Joins a trainer's crank shaft to the pin that carries a handle or pedal, hidden inside a hollow plastic disc. 6,000 a year.

- Datum: shaft axis; z = 0 on the disc's outer face, z outward; x toward the pin.
- Shaft: 12 across, two flats 8 apart (at y = 4 and -4), from a shoulder at z = -24 to its end at z = -6.7. An M5 screw with a 15 mm washer pulls the arm on.
- Pin at x = 89: flange back at z = -6.45, held by a countersunk M6 screw from behind.
- Hardened peg, 4 x 20, at x = 71, its top at z = 6.7. One handle sits fast on both pin and peg, with its grip across the shaft's axis. The peg then takes up to (12 N m + 67 N x 0.089 m) / 0.018 m = 1,000 N sideways, so support it up to about z = -2.4.
- Disc: its bosses, 5.8 across, enter at x = 36 and 60, and its pads touch at z = -12.8. Its hollow is 20 across at z = -24.
- Load: 67 N in any direction, up to 138 outside the disc's face; shaft torque 12 N m peak.

The arm needs a long seat on the shaft but little depth elsewhere. Milling that from solid 6,000 times a year wastes most of the bar, so it is pressed and sintered in steel. As pressed, every face is therefore flat or straight along z.

The blade is 6.35 mm thick, tapering from 14 mm radius at the shaft to 10 mm at the pin. A 19 mm boss lengthens the shaft's seat to 17.5 mm. The seat is broached 0.02 mm tight on the flats, so the crank has no play when it reverses.

The worst bending comes from a pull along the arm at the grip's end: 67 x 148 = 9.9 N m. At the hole at x = 60 the blade keeps 16.3 mm of width, so the stress is 9,900 / 110 = 90 MPa.

A second boss, 10 mm across, carries the peg up to z = -2.4. The pin's and peg's holes are finished in one jig.

The part in CadQuery (millimetres):

```python
"""Crank arm."""

import math
import cadquery as cq

CRANK_R = 89
SHAFT_D = 12
SHAFT_FLAT = 4
DISC_WALL = 2.2
ARM_T, ARM_DEPTH, ARM_HUB_R, ARM_TIP_R, ARM_BOSS_D, ARM_BOSS_DEPTH, PEG_BOSS_D = 6.35, 12.8, 14, 10, 19, 24, 10
DISC_SCREWS, DISC_BOSS_D = [(36, 0), (60, 0)], 6  # they hold the disc to its arm
PEG_D = 4
PEG_OFFSET = 18
M6_SINK = 13.5


def polar(radius, degrees):
    return radius * math.cos(math.radians(degrees)), radius * math.sin(math.radians(degrees))


def arm_outline(z):
    slope = math.degrees(math.acos((ARM_HUB_R - ARM_TIP_R) / CRANK_R))
    (hx, hy), (tx, ty) = polar(ARM_HUB_R, slope), polar(ARM_TIP_R, slope)
    return (
        cq.Workplane("XY", origin=(0, 0, z))
        .moveTo(hx, hy)
        .threePointArc((-ARM_HUB_R, 0), (hx, -hy))
        .lineTo(CRANK_R + tx, -ty)
        .threePointArc((CRANK_R + ARM_TIP_R, 0), (CRANK_R + tx, ty))
        .close()
    )


def flatted_hole(grow):
    r, flat = SHAFT_D / 2 + grow, SHAFT_FLAT + grow
    x = math.sqrt(r**2 - flat**2)
    return (
        cq.Workplane("XY")
        .moveTo(x, -flat)
        .threePointArc((r, 0), (x, flat))
        .lineTo(-x, flat)
        .threePointArc((-r, 0), (-x, -flat))
        .close()
    )


PIN_SEAT, PIN_SHOULDER, ARM_PRESS = ARM_T - ARM_DEPTH, -DISC_WALL - 0.2, 0.02

shaft_boss = (
    cq.Workplane("XY", origin=(0, 0, -ARM_DEPTH))
    .circle(ARM_BOSS_D / 2)
    .extrude(ARM_DEPTH - ARM_BOSS_DEPTH)
)
peg_boss = (
    cq.Workplane("XY", origin=(CRANK_R - PEG_OFFSET, 0, PIN_SEAT))
    .circle(PEG_BOSS_D / 2)
    .extrude(PIN_SHOULDER - PIN_SEAT)
)

arm = (
    arm_outline(-ARM_DEPTH)
    .extrude(ARM_T)
    .union(shaft_boss)
    .union(peg_boss)
    .cut(flatted_hole(-ARM_PRESS / 2).extrude(-ARM_BOSS_DEPTH))
    .copyWorkplane(cq.Workplane("XY"))
    .pushPoints([(CRANK_R - PEG_OFFSET, 0)])
    .hole(PEG_D - 0.02)
    .pushPoints(DISC_SCREWS)
    .hole(DISC_BOSS_D + 0.3)
    # the M6 screw's 90 degree seat opens downward
    .copyWorkplane(cq.Workplane("YX", origin=(0, 0, -ARM_DEPTH)))
    .pushPoints([(0, CRANK_R)])
    .cskHole(6.4, M6_SINK, 90)
)

result = arm
```
